Please design a rack for at least 40 sample tubes of 13 x 75 mm. It stands on the deck of an automated pipetting workstation, and staff lift it out without tools to load and wash it.

Two pins in the aluminium deck locate it. They are 6 mm in diameter, stand 10 mm high and are 308 mm apart. The pipette has eight cones at 9 mm pitch, in a row parallel to the line through the pins. Tubes are too wide for that pitch, so only every second cone carries a tip. The tips are 88 mm long and go almost to the tubes' floors, which must stand 25 mm above the deck.

To the right, the next plate holder begins 30.5 mm from the pin line. To the left, the cones reach 23 mm beyond the line.

Expect water, samples and 70% ethanol at 15 to 35 °C. One per machine, 200 a year.

Tubes have to stand where every second cone comes down, so their pitch along the rack is 2 x 9 = 18 mm. Three rows of 16 give 48 places. The rows are 17 mm apart, which leaves 3.6 mm of wall between holes and keeps the outer row within the cones' 23 mm reach.

I mill the rack from a block of acetal. It cuts cleanly, stands water and ethanol, and 200 a year don't justify a mould.

The block is 62 x 328 x 60 mm and stays 2.5 mm off the plate holder. Its holes are 13.4 mm wide and 35 mm deep, with floors at 25 mm. A tube can lean by 0.4 x 75/35 = 0.9 mm at its rim, and 40 mm of it stands out to be gripped. Small chamfers lead the tubes in.

Underneath, a 6.5 mm hole and a slot of the same width take the pins with 0.25 mm of play to each side. They are 12 mm deep, so the rack rests on the deck and not on the pins. Their mouths widen to 9 mm, so the rack finds the pins by itself.

Two round holes would allow only 0.5 mm of difference in pitch. At 35 °C the acetal outgrows the aluminium deck by 308 x 15 x (0.00011 - 0.000023) = 0.4 mm, which would leave 0.1 mm for the errors of both parts. A rack that comes from the wash at 50 °C is 308 x 30 x 0.00011 = 1.0 mm too long and wouldn't go on. The slot is therefore 8.5 mm long along the rack. With it the pitches may differ by 0.25 + 1.25 = 1.5 mm, and the warm rack goes on with 0.5 mm left for errors.

A symmetrical rack would also drop onto the pins when it is turned end for end, and then every sample would stand in another's place. So the block reaches 28 mm to the right of the pin line, but 34 mm to the left, where the deck is free. Turned round, it reaches 34 mm to the right, and the plate holder, which begins at 30.5 mm, keeps it from sitting down.

CAD program (build123d, mm):

```python
"""Sample rack. Takes 48 tubes 13 x 75, and drops over two pins of the deck."""

import itertools
from build123d import *

DOWEL_D = 6
TUBE_PITCH = 18
SAMPLE_RACK = (-34, 28, -164, 164)  # wider on the left: turned end for end, it meets the plate holder
SAMPLE_H = 60
SAMPLE_FLOOR = 25
SAMPLE_PITCH = 17
SAMPLE_PINS = 308
X, Y, Z = Vector(1, 0, 0), Vector(0, 1, 0), Vector(0, 0, 1)
CUT = Mode.SUBTRACT


def grid(*axes):
    """Every combination of the given x, y and z values."""
    return list(itertools.product(*[a if hasattr(a, "__iter__") else [a] for a in axes]))


def row(count, pitch, middle=0):
    return [middle + pitch * (k - (count - 1) / 2) for k in range(count)]


def facing(points, way, x_dir=None):
    """Places at these points, with their z along way."""
    return [Plane(p, x_dir=x_dir or (Y if way.X else X), z_dir=way).location for p in points]


SAMPLE_TUBES = grid(row(3, SAMPLE_PITCH), row(16, TUBE_PITCH), SAMPLE_FLOOR)


def rect(a0, a1, b0, b1, r=0, grow=0):
    r = r and r + grow
    return [(a0 - grow, b0 - grow, r), (a1 + grow, b0 - grow, r), (a1 + grow, b1 + grow, r), (a0 - grow, b1 + grow, r)]


def section(axis, at):
    return Plane.YZ.offset(at) if axis.X else Plane.XZ.offset(-at) if axis.Y else Plane.XY.offset(at)


def prism(axis, start, end, corners, mode=Mode.ADD):
    """Extrudes an outline along an axis; a corner's third number is its radius."""
    with BuildSketch(section(axis, start)) as outline:
        Polygon(*[c[:2] for c in corners], align=None)
        for a, b, *r in corners:
            if any(r):
                fillet(outline.vertices().sort_by_distance((a, b))[0], r[0])
    extrude(outline.sketch, end - start, dir=axis, mode=mode)


def rounds(points, way, d, length, mode=Mode.ADD):
    with Locations(facing(points, way)):
        Cylinder(d / 2, length, align=(Align.CENTER, Align.CENTER, Align.MIN), mode=mode)


def holes(points, way, d, depth):
    rounds(points, way, d, depth, CUT)


def sinks(points, way, d):
    with Locations(facing(points, way)):
        Cone(d / 2, 0, d / 2, align=(Align.CENTER, Align.CENTER, Align.MIN), mode=CUT)


mouths, (pin, slot) = [(x, y, SAMPLE_H) for x, y, _ in SAMPLE_TUBES], grid(0, row(2, SAMPLE_PINS), 0)
with BuildPart() as rack:
    prism(Z, 0, SAMPLE_H, rect(*SAMPLE_RACK, 3))
    holes(mouths, -Z, 13.4, SAMPLE_H - SAMPLE_FLOOR)
    sinks(mouths, -Z, 14.6)
    with BuildSketch(), Locations(slot):  # a warm rack is longer than the pins' pitch
        SlotOverall(8.5, DOWEL_D + 0.5, rotation=90)
    extrude(amount=12, mode=CUT)
    chamfer(rack.faces().sort_by(Axis.Z)[0].inner_wires()[0].edges(), 1.25)
    holes([pin], Z, DOWEL_D + 0.5, 12)
    sinks([pin], Z, 9)

result = rack.part
```
